- A flat copper bar passes through an insulating wall. This bracket ties the bar to the wall, so that it can't slide lengthwise.
- Datum: the corner where the wall's seat meets the bar's broad face.
- Bar: 16 mm thick, 50 mm wide or more. Two M6 cap screws, 30 mm apart, stand 13.5 mm from the seat; their 10 mm heads bear on the bracket.
- Wall: two 4.8 mm tapping screws, 30 mm apart, 28 mm from the bar's face.
- Load: pushing the breaker's six contacts home takes 3 kN, so each bar pulls its bracket off the seat with 500 N.
- The bar carries 1,600 A at 50 Hz and may reach 110 °C. Indoor air.
- Twelve places in each breaker and frame take the same bracket: 36,000 a year.

Two pairs of screws at right angles ask for a plain angle. At 36,000 a year it earns a progressive die that pierces, trims, bends and parts it.

The material follows from the current. Mild steel lying on a bar with 1,600 A would be magnetised a hundred times a second and heat up beside copper that is already hot. Stainless 304 is practically non-magnetic, and needs no plating indoors.

- The sheet is 2.5 mm thick and 46 mm wide, so it stays within the narrowest bar. Beside each 6.6 mm hole 4.7 mm of metal remains.
- The inside bend radius is 2.5 mm, so the bend ends 5 mm from the seat. The M6 heads begin at 8.5 mm and sit flat.
- The foot is 21 mm long and the upright 35 mm high, which leaves 7 mm or more beyond every hole's centre.
- The outer corners are rounded to 4 mm.

The model, in build123d:

```python
"""Bar angle."""

import math
from functools import cache
from build123d import *

def spot(centre, radius, angle):
    """The point at that radius and angle from the centre."""
    return centre[0] + radius * math.cos(math.radians(angle)), centre[1] + radius * math.sin(math.radians(angle))


def heading(start, end):
    return math.degrees(math.atan2(end[1] - start[1], end[0] - start[0]))


SIDES = (1, -1)
ANGLE_T, ANGLE_X, ANGLE_BOLT, ANGLE_SCREW = 2.5, (-15, 15), 13.5, 28  # the stainless angle that holds each bar


def discs(diameter, *centres):
    with BuildSketch() as sketch:
        with Locations(*centres):
            Circle(diameter / 2)
    return sketch.sketch


def outline(*corners):
    """A polygon; a corner's third number is its radius."""
    points = [c[:2] for c in corners]
    if sum(a[0] * b[1] - a[1] * b[0] for a, b in zip(points, points[1:] + points[:1])) < 0:
        points.reverse()
    with BuildSketch() as sketch:
        Polygon(*points, align=None)
        for corner in corners:
            if len(corner) > 2:
                fillet(sketch.vertices().sort_by_distance((*corner[:2], 0))[0], corner[2])
    return sketch.sketch


def bent(thickness, radius, *path):
    """The section of a sheet along its middle line, with that inside radius in each bend."""
    ways = [heading(a, b) for a, b in zip(path, path[1:])]
    edges = {1: [], -1: []}
    for point, before, after in zip(path, ways[:1] + ways, ways + ways[-1:]):
        turn = (after - before + 180) % 360 - 180
        for side in SIDES:
            corner = spot(point, thickness / 2 / math.cos(math.radians(turn / 2)), before + turn / 2 + 90 * side)
            edges[side].append((*corner, radius + thickness * (turn * side < 0)) if abs(turn) > 0.01 else corner)
    return outline(*edges[1], *edges[-1][::-1])


def prism(axis, start, end, *sketches, draft=0):
    """The sketches extruded along x (drawn in y, z), y (x, z) or z (x, y); with draft they shrink toward the end."""
    plane, sense = {"x": (Plane.YZ, 1), "y": (Plane.XZ, -1), "z": (Plane.XY, 1)}[axis]
    way, solids = (end - start) * sense, []
    for face in [face for sketch in sketches for face in sketch.faces()]:
        solid = Solid.extrude_taper(face, (0, 0, abs(way)), draft) if draft else Solid.extrude(face, (0, 0, way))
        solids.append(solid if solid.center().Z * way > 0 else solid.mirror(Plane.XY))
    return [plane.offset(sense * start).location * solid for solid in solids]


def pad(axis, start, end, *sketches, draft=0):
    add(prism(axis, start, end, *sketches, draft=draft))


def cut(axis, start, end, *sketches, draft=0):
    add(prism(axis, start, end, *sketches, draft=draft), mode=Mode.SUBTRACT)


@cache
def make_bar_angle():
    middle = ANGLE_T / 2
    with BuildPart() as angle:  # y = 0 at its back, z = 0 on the bar
        pad("x", -23, 23, bent(ANGLE_T, ANGLE_T, (-ANGLE_BOLT - 7.5, middle), (-middle, middle), (-middle, ANGLE_SCREW + 7)))
        fillet(angle.edges().filter_by(Axis.Z).group_by(Axis.Y)[0] + angle.edges().filter_by(Axis.Y).group_by(Axis.Z)[-1], 4)
        cut("z", 0, ANGLE_T, discs(6.6, *[(x, -ANGLE_BOLT) for x in ANGLE_X]))
        cut("y", -ANGLE_T, 0, discs(5.3, *[(x, ANGLE_SCREW) for x in ANGLE_X]))
    return angle.part


result = make_bar_angle()
```
